The toothed inner core of a servo motor's stator goes into a ring-shaped yoke, whose notches grip the teeth's ends. Two sheets at the entering end must guide it in.
- The 114 sheets behind them: 0.5 mm thick, bore 28.5 mm, twelve teeth 4.6 mm wide and 53 mm across their ends, slot floors 15.7 mm from the axis, slot mouths 2.6 mm wide, closed at the bore by 0.5 mm bridges
- Yoke: notches 4.7 mm wide and 52.98 mm across, heated to 150 °C for assembly, when it clears the teeth's ends by only 0.06 mm on diameter
- A winding bobbin slides over each tooth; its bore is 4.7 mm wide at the narrowest
- The sheets carry the motor's flux with the rest and are bonded to them
- 40,000 a year

With 0.06 mm of clearance on diameter, a square-edged stack would catch on the yoke's notches. A chamfer on a 0.5 mm sheet would need a coining stage, so the lead-in is a step: these two sheets are 0.2 mm smaller all round their teeth. The teeth are 4.2 mm wide and 52.6 mm across, which leaves 0.25 mm on each side in a notch and 0.19 mm at its end, even with the yoke cold.

Bore, slot floors, mouths and bridges match the sheets behind, so the mandrel and the air gap see one continuous core. The material is the same varnished M400-50A strip. The sheet comes from the same progressive die with a second set of slot and blanking punches, which costs far less than a die of its own. Two sheets in 116 cost little flux.

The part in CadQuery (millimetres):

```python
"""Lead-in lamination."""

import math

import cadquery as cq

LAMINATION_T = 0.5
TEETH, TOOTH_W, BORE_D, STAR_D = 12, 4.6, 28.5, 53
SLOT_IN = 15.7
BRIDGE, SLOT_MOUTH = 0.5, 2.6
LEAD_STEP = 0.2
step = LEAD_STEP

# the flats face the teeth, the corners lie mid-slot
corner_r = SLOT_IN / math.cos(math.pi / TEETH)
corners = [
    (
        corner_r * math.cos((2 * i + 1) * math.pi / TEETH),
        corner_r * math.sin((2 * i + 1) * math.pi / TEETH),
    )
    for i in range(TEETH)
]
star = cq.Workplane("XY").polyline(corners).close().extrude(LAMINATION_T)

# each bar makes two opposite teeth
bar = cq.Workplane("XY").box(
    STAR_D, TOOTH_W - 2 * step, LAMINATION_T, centered=(True, True, False)
)
for i in range(TEETH // 2):
    star = star.union(bar.rotate((0, 0, 0), (0, 0, 1), i * 360 / TEETH))

ring = (
    cq.Workplane("XY")
    .circle(STAR_D / 2 - step)
    .circle(BORE_D / 2)
    .extrude(LAMINATION_T)
)
star = star.intersect(ring)

# thin bridges join the teeth at the bore
slots = (
    cq.Workplane("XY")
    .polarArray(BORE_D / 2 + BRIDGE + TOOTH_W / 2, 180 / TEETH, 360, TEETH)
    .rect(TOOTH_W, SLOT_MOUTH)
    .extrude(LAMINATION_T)
)

result = star.cut(slots)
```
